If a rail transporter slides past its last sensor on wet tubes, something fixed to the deck has to catch it before its wheels leave the rails.

Requirements, with heights from the deck:
- It meets a rubber bumper strip 492 mm wide, which lies between 128 and 155 mm high, in the middle between the rails.
- The contact face is flat, upright and square to the travel.
- Energy to catch, at worst on a wet 5 % fall: 75 J. That is 610 kg at 0.36 m/s, or 40 J, and 35 J gained while sliding the last 260 mm. The set then leans on it with up to 300 N.
- The rails' inner sides are 661 mm apart. A soft hoop ahead of the bumper passes over at about 330 mm.
- It is bolted to the deck with M10 bolts that can be reached from above.
- Outdoors, in rain; 200 a year.

The push arrives about 141 mm above the deck, so the part is mainly a brace against tipping. A face 200 mm wide, with its top edge at 158 mm, covers the full height of the strip. Its two sides fold back by 150 mm as webs. Their upper rear corners are cut off at 45° by 120 mm, which leaves depth at the foot, where the moment is largest.

Feet turned outward carry four 11 mm holes, at 35 and 130 mm behind the face. The front pair resists the lift when the stop is pushed back, 115 mm ahead of the feet's rear edge. Outside the webs, all four bolts are open to a spanner.

It is one blank of 3.04 mm galvanised sheet, laser cut and folded feet first, with no welds to rust. How far the feet bend under 75 J depends on how far the rubber gives, so that needs a run-in test.

The model, in FreeCAD:

```python
"""End stop. Bolted to the deck. Its face, y = 0, meets the bumper before the wheels can skid off wet rails"""

import math
import FreeCAD as App
import Part
from FreeCAD import Vector

PLATE = 3.04
END_STOP = (200, 150, 158)
END_STOP_FOOT = 35


def bent(t, *points):
    """Section of a bent sheet, t thick, whose middle runs through the points; inside radius t."""
    points = [Vector(*p) for p in points]
    ways = [(b - a).normalize() for a, b in zip(points, points[1:])]
    lefts = [Vector(-w.y, w.x, 0) for w in ways]
    mitres = [lefts[0], *((m + n) * (1 / (1 + m.dot(n))) for m, n in zip(lefts, lefts[1:])), lefts[-1]]
    edges = [Part.makeLine(p + m * (t / 2), p - m * (t / 2)) for p, m in ((points[0], mitres[0]), (points[-1], mitres[-1]))]
    for offset in (t / 2, -t / 2):
        start = points[0] + mitres[0] * offset
        for p, m, before, after in zip(points[1:], mitres[1:], ways, ways[1:]):
            corner = p + m * offset
            radius = 1.5 * t - math.copysign(1, before.cross(after).z) * offset
            half = before.getAngle(after) / 2
            inward = (after - before).normalize()
            a = corner - before * (radius * math.tan(half))
            b = corner + after * (radius * math.tan(half))
            middle = corner + inward * (radius / math.cos(half) - radius)
            edges += [Part.makeLine(start, a), Part.Arc(a, middle, b).toShape()]
            start = b
        edges.append(Part.makeLine(start, points[-1] + mitres[-1] * offset))
    return Part.Face(Part.Wire(Part.sortEdges(edges)[0]))


def bores(d, spots, reach=1000):
    """Round holes square to the deck, to be subtracted."""
    return [Part.makeCylinder(d / 2, 2 * reach, Vector(x, y, -reach)) for x, y in spots]


END_STOP_BOLTS = [(side * (END_STOP[0] + END_STOP_FOOT) / 2, -y) for side in (-1, 1) for y in (35, END_STOP[1] - 20)]

width, length, height = END_STOP
x = width / 2 - PLATE / 2

section = bent(PLATE, (-x, -length), (-x, -PLATE / 2), (x, -PLATE / 2), (x, -length))
stop = section.translated(Vector(0, 0, 3 * PLATE)).extrude(Vector(0, 0, height - 3 * PLATE))
top_ends = [e for e in stop.Edges if abs(e.CenterOfMass.y + length) < 0.01 and abs(e.CenterOfMass.z - height) < 0.01]
stop = stop.makeChamfer(length - 30, top_ends)

feet = []
for side in (-1, 1):
    section = bent(PLATE, (side * x, 4 * PLATE), (side * x, PLATE / 2), (side * (width / 2 + END_STOP_FOOT), PLATE / 2))
    section = section.rotated(Vector(0, 0, 0), Vector(1, 0, 0), 90).translated(Vector(0, -length, 0))
    feet.append(section.extrude(Vector(0, length - 4 * PLATE, 0)))
stop = stop.multiFuse(feet).removeSplitter()
stop = stop.cut(bores(11, END_STOP_BOLTS))

result = stop
Part.show(result)
```
